- Holds a welding torch beside a robot's tool flange, so that its cable passes the wrist.
- Datum: centre of the flange's face; x outward, mm.
- Inner end: clamped between two insulating discs, 62 across, the rear one's face at x = 30. Each has a 20 mm spigot. Four 8 mm insulating sleeves pass through on a 40 circle, at 45°; a 6 mm dowel stands 20 off the axis, square to the torch's offset: on the right, seen from the front with the offset upward.
- Outer end: the torch's shock sensor sits on a face at x = 80, 125 off the axis. Four M6 threads on a 52 circle, at 45°; a 35 mm cable boot passes through the middle.
- Load: 300 N on the nozzle tip, 349 ahead of the sensor's face and 88 off the sensor's axis, toward the flange's, in any direction.
- The torch's position must survive removal.
- Exposed to spatter. 400 a year.

Two parallel seats, one 42 mm ahead of the other, suit a single strip of plate with two bends. Laser cutting and bending need no tool of their own, and leave no weld to distort the seats.

The nozzle load sets plate and steel. It acts 395 mm ahead of the clamped end: 300 N × 0.395 m = 119 N m. Across the row of screw holes, 47.6 mm of the 64 mm width is left, so an 8 mm plate has 508 mm³ and sees 234 MPa. S355 bears that; S235 would be at its yield. A 6 mm plate would reach 416 MPa and stay bent.

The inside bend radius is 18 mm, over twice the thickness, so the plate bends without cracking. The 20 mm spigot hole and the dowel hole are reamed, so the torch returns to its place if it comes off together with the bracket. The sensor's seat does not locate it: M6 screws have 0.3 mm of play all round in their 6.6 mm holes, 26 mm from the sensor's axis, so a sensor that was unbolted can shift the nozzle tip by 0.3 × 88 / 26 = 1 mm either way. Take the torch off at the flange, with the sensor left on the bracket; if the sensor has been unbolted, set the tip's position anew before welding. The sleeves get 8.2 mm holes, and the cable boot a 36 mm one. Zinc plating protects the surface.

The part in build123d (millimetres):

```python
"""Torch bracket."""

import math
from typing import NamedTuple
from build123d import *

PITCH = {3: 0.5, 4: 0.7, 5: 0.8, 6: 1, 8: 1.25, 10: 1.5, 12: 1.75, 16: 2, 20: 2.5}  # ISO 261
CLEARANCE = {3: 3.4, 4: 4.5, 5: 5.5, 6: 6.6, 8: 9, 10: 11, 12: 13.5, 16: 18, 20: 24}  # ISO 273 medium up to M12, wider above
LEAD_IN = 0.5
WAYS = {
    "+X": ((0, 1, 0), (1, 0, 0)), "-X": ((0, -1, 0), (-1, 0, 0)),
    "+Y": ((1, 0, 0), (0, 1, 0)), "-Y": ((1, 0, 0), (0, -1, 0)),
    "+Z": ((1, 0, 0), (0, 0, 1)), "-Z": ((1, 0, 0), (0, 0, -1)),
}
MIDDLE = [(0, 0)]
CUT = Mode.SUBTRACT


def facing(way, x=0, y=0, z=0):
    """The plane through a point that looks along an axis."""
    return Plane((x, y, z), *WAYS[way])


def polar(radius, angle):
    return radius * math.cos(math.radians(angle)), radius * math.sin(math.radians(angle))


def circle_of(count, diameter, start=0):
    return [polar(diameter / 2, start + 360 * k / count) for k in range(count)]


class Holes(NamedTuple):
    """Like holes that go in at a face. kind: drill, ream, counterbore, tap (blind) or nut (tapped through)."""
    at: Plane
    spots: list
    d: float
    depth: float
    kind: str = "drill"
    fine: float = 0

    @property
    def pitch(self):
        return self.fine or PITCH[self.d]

    @property
    def drilled(self):
        return self.depth + (3 * self.pitch if self.kind == "tap" else 0)


class Seat(NamedTuple):
    """A round machined seat that goes in at a face, with a lead-in."""
    at: Plane
    d: float
    depth: float
    lead_in: float = LEAD_IN


class Pocket(NamedTuple):
    """A milled pocket with round corners."""
    at: Plane
    width: float
    height: float
    radius: float
    depth: float


class Slot(NamedTuple):
    """A slot with round ends, whose middle line runs from the plane's origin along its X."""
    at: Plane
    length: float
    width: float
    depth: float


def polygon(points):
    with BuildSketch() as sketch:
        Polygon(*points, align=None)
    face = sketch.face()
    return face if face.normal_at().Z > 0 else -face


def oblong(x0, x1, y0, y1, radius=0):
    with BuildSketch() as sketch:
        with Locations(((x0 + x1) / 2, (y0 + y1) / 2)):
            RectangleRounded(x1 - x0, y1 - y0, radius) if radius else Rectangle(x1 - x0, y1 - y0)
    return sketch.face()


def centred(width, height, radius=0):
    return oblong(-width / 2, width / 2, -height / 2, height / 2, radius)


def circles(d, spots=MIDDLE, bore=0):
    with BuildSketch() as sketch:
        with Locations(*spots):
            Circle(d / 2)
            if bore:
                Circle(bore / 2, mode=CUT)
    return sketch.sketch


def slot_outline(slot):
    with BuildSketch() as sketch:
        with Locations((slot.length / 2, 0)):
            SlotCenterToCenter(slot.length, slot.width)
    return sketch.face()


def prism(sketch, z0, z1, at=Plane.XY, mode=Mode.ADD, taper=0):
    """Extrudes a sketch from one height to another along the plane's normal."""
    extrude(at.offset(z0) * sketch, abs(z1 - z0), dir=at.z_dir * math.copysign(1, z1 - z0), taper=taper, mode=mode)


def rod(d, z0, z1, at=Plane.XY, mode=Mode.ADD, spots=MIDDLE, bore=0):
    prism(circles(d, spots, bore), z0, z1, at, mode)


def turned(points, at=Plane.XY, mode=Mode.ADD):
    """Revolves an outline of (diameter, height) about the plane's normal."""
    revolve(at.location * (Plane.XZ * polygon([(d / 2, z) for d, z in points])), Axis(at.origin, at.z_dir), mode=mode)


def machine(*features):
    """Cuts holes, seats, pockets and slots."""
    for f in features:
        if isinstance(f, Seat):
            mouth = [(f.d, -f.lead_in), (f.d + 2 * f.lead_in, 0)] if f.lead_in else [(f.d, 0)]
            turned([(0, 0), (0, -f.depth), (f.d, -f.depth), *mouth], f.at, CUT)
        elif isinstance(f, Pocket):
            prism(centred(f.width, f.height, f.radius), -f.depth, 0, f.at, CUT)
        elif isinstance(f, Slot):
            prism(slot_outline(f), -f.depth, 2, f.at, CUT)
        else:
            rod(f.d, -f.depth, 0, f.at, CUT, f.spots)
            if f.kind == "tap":
                rod(f.d - f.pitch, -f.drilled, 0, f.at, CUT, f.spots)


def bent(path, thickness, radius):
    """The side view of sheet bent along a middle line, with this inside radius."""
    with BuildSketch() as sketch:
        with BuildLine() as line:
            FilletPolyline(*path, radius=radius + thickness / 2)
        trace(line.edges(), line_width=thickness)
    face = sketch.sketch.clean().face()
    return face if face.normal_at().Z > 0 else -face


FLANGE_THICKNESS = 14
FLANGE_THREADS = Holes(facing("+Z", z=FLANGE_THICKNESS), circle_of(4, 40, 45), 6, FLANGE_THICKNESS + 2.5, "nut")
FLANGE_DOWEL = Holes(FLANGE_THREADS.at, [(20, 0)], 6, 7, "ream")
MOUNT_HEIGHT = 22
INSULATOR_HEIGHT = 8
SPIGOT = 20
BUSH_HOLE = 8.2
MOUNT_HOLES = Holes(facing("-Z"), FLANGE_THREADS.spots, CLEARANCE[6], MOUNT_HEIGHT)
MOUNT_DOWEL = Holes(facing("-Z"), FLANGE_DOWEL.spots, 6.02, MOUNT_HEIGHT, "ream")
TORCH_ASIDE, TORCH_SEAT = 125, 80
BRACKET_SHEET, BRACKET_RADIUS, BRACKET_WIDTH, BRACKET_CORNER = 8, 18, 64, 16
BRACKET_HOLES = [Holes(facing("-X", MOUNT_HEIGHT + INSULATOR_HEIGHT), [(-x, y) for x, y in spots], d, BRACKET_SHEET, kind) for spots, d, kind in (
    (MIDDLE, SPIGOT, "ream"), (MOUNT_DOWEL.spots, MOUNT_DOWEL.d, "ream"), (MOUNT_HOLES.spots, BUSH_HOLE, "drill"))]
BRACKET_FOOT = MOUNT_HEIGHT + INSULATOR_HEIGHT + BRACKET_SHEET / 2
BRACKET_PATH = [(BRACKET_FOOT, -32), (BRACKET_FOOT, 44), (TORCH_SEAT - BRACKET_SHEET / 2, 72), (TORCH_SEAT - BRACKET_SHEET / 2, TORCH_ASIDE + 32)]
SENSOR_SCREWS, SENSOR_HOLE = circle_of(4, 52, 45), 36
SENSOR_HOLES = Holes(facing("+X", TORCH_SEAT, 0, TORCH_ASIDE), SENSOR_SCREWS, CLEARANCE[6], BRACKET_SHEET)

with BuildPart() as bracket:
    prism(bent(BRACKET_PATH, BRACKET_SHEET, BRACKET_RADIUS), -BRACKET_WIDTH / 2, BRACKET_WIDTH / 2, facing("-Y"))
    with BuildSketch(facing("+X")):
        add(oblong(-BRACKET_WIDTH / 2, BRACKET_WIDTH / 2, BRACKET_PATH[0][1], BRACKET_PATH[-1][1], BRACKET_CORNER))
        add(circles(SENSOR_HOLE, [(0, TORCH_ASIDE)]), mode=CUT)
    extrude(amount=100, mode=Mode.INTERSECT)
    machine(SENSOR_HOLES, *BRACKET_HOLES)

result = bracket.part
```
